Design the driving half of a two-piece thumbwheel that moves a pump's plunger. Datum: the wheel's axis and the mid-plane between its two bearing ears.
- Rack: module 1.25, 25°, 3 mm wide, centred on the mid-plane, reference line 7.75 mm from the axis. Its 76 mm stroke should take two turns at most.
- Second half: a knurled rim whose face lies 1.7 mm below the mid-plane. Its hexagon sleeve, 8.58 mm across flats and 3.2 mm long, is pressed in and must transmit torque.
- Pivot pin: 3 mm.
- Ears: 8.1 mm apart at the narrowest.
- A stop pad on the plunger, hollowed to a 9.5 mm radius, lands on the rim.
- Thumb force at the rim: up to 20 N, sometimes with wet gloves.
- Steam at 121 °C; 100,000 a year.

Two turns for 76 mm ask for a pitch radius of at least 6 mm. Twelve teeth give 7.5 mm and 1.6 turns. At 25° a pinion undercuts below 11.2 teeth, so twelve are safe. A shift of 0.2 thickens their roots and puts the pitch circle 0.25 mm short of the rack's reference line, as the spacing asks.

The rim is 19 mm across to suit the stop pad and 2.2 mm thick, with 60 notches 0.3 mm deep for grip. The pinion stands on one side of it, 3.4 mm long, so everything draws from a two-plate injection mould. Polypropylene takes the steam.

The socket is a hexagon of 8.5 mm across flats, 0.08 mm under the sleeve. It carries torque by shape even if the press fit relaxes, and it also cores out the pinion. From its corners to the tooth roots 1.3 mm of wall remain. The pivot hole is 3.2 mm, free on the pin.

The part in FreeCAD (millimetres):

```python
"""Thumbwheel."""

import FreeCAD as App
import Part
from FreeCAD import Vector
from math import acos, asin, cos, pi, radians, sin, sqrt, tan

pivot_hole = 3.2
wheel_d = 19
rim_t, rim_gap, knurls, knurl_depth = 2.2, 3.4, 60, 0.3
module = 1.25
teeth = 12
pressure_deg = 25
shift = 0.2
root_fillet = 0.4
sleeve_af = 8.5
pitch_r = module * teeth / 2


def polar(r, angle):
    return Vector(r * cos(angle), r * sin(angle), 0)


def knurled_rim():
    rim_r = wheel_d / 2
    notch_r = rim_r - knurl_depth
    # Each knurl is a 90 degree notch, open at the rim
    half_width = (sqrt(2 * rim_r**2 - notch_r**2) - notch_r) / 2
    half_angle = asin(half_width / rim_r)
    step = 2 * pi / knurls
    edges = []
    for i in range(knurls):
        a = (i + 0.5) * step
        start, bottom, end = polar(rim_r, a - half_angle), polar(notch_r, a), polar(rim_r, a + half_angle)
        edges += [
            Part.LineSegment(start, bottom).toShape(),
            Part.LineSegment(bottom, end).toShape(),
            Part.Arc(end, polar(rim_r, a + step / 2), polar(rim_r, a + step - half_angle)).toShape(),
        ]
    return Part.Face(Part.Wire(edges))


def pinion_outline():
    base_r, root_r, tip_r = pitch_r * cos(radians(pressure_deg)), pitch_r - (1.25 - shift) * module, pitch_r + (1 + shift) * module
    involute = lambda r: tan(acos(base_r / r)) - acos(base_r / r)
    half = lambda r: (pi / 2 + 2 * shift * tan(radians(pressure_deg))) / teeth + involute(pitch_r) - involute(max(r, base_r))
    flank = lambda r, side: polar(r, side * half(r))

    # Root fillet, tangent to the root circle and to the radial foot of the tooth
    centre_r = root_r + root_fillet
    centre_a = half(root_r) + asin(root_fillet / centre_r)
    foot_r = sqrt(centre_r**2 - root_fillet**2)

    def tooth_side(side):
        centre = polar(centre_r, side * centre_a)
        root, foot = polar(root_r, side * centre_a), flank(foot_r, side)
        middle = centre + ((root + foot) * 0.5 - centre).normalize() * root_fillet
        return [
            Part.Arc(root, middle, foot).toShape(),
            Part.LineSegment(foot, flank(base_r, side)).toShape(),
            Part.Arc(flank(base_r, side), flank((base_r + tip_r) / 2, side), flank(tip_r, side)).toShape(),
        ]

    # Up one side of the tooth, over the tip, down the other side and along the root
    tooth = tooth_side(-1)
    tooth.append(Part.LineSegment(flank(tip_r, -1), flank(tip_r, 1)).toShape())
    tooth += reversed(tooth_side(1))
    tooth.append(Part.Arc(polar(root_r, centre_a), polar(root_r, pi / teeth), polar(root_r, 2 * pi / teeth - centre_a)).toShape())

    edges = [e.rotated(Vector(0, 0, 0), Vector(0, 0, 1), i * 360 / teeth) for i in range(teeth) for e in tooth]
    return Part.Face(Part.Wire(edges))


rim = knurled_rim().extrude(Vector(0, 0, rim_t))
rim.translate(Vector(0, 0, rim_gap / 2))

# Pinion with a hexagon socket for the second rim
socket_r = sleeve_af / 2 / cos(pi / 6)
hexagon = Part.makePolygon([polar(socket_r, (i % 6) * pi / 3) for i in range(7)])
socket = Part.Face(hexagon).extrude(Vector(0, 0, rim_gap))
pinion = pinion_outline().extrude(Vector(0, 0, rim_gap)).cut(socket)
pinion.translate(Vector(0, 0, -rim_gap / 2))

hole = Part.makeCylinder(pivot_hole / 2, rim_gap + rim_t + 2, Vector(0, 0, -rim_gap / 2 - 1))
wheel = rim.fuse(pinion).cut(hole).removeSplitter()

result = wheel
Part.show(result)
```
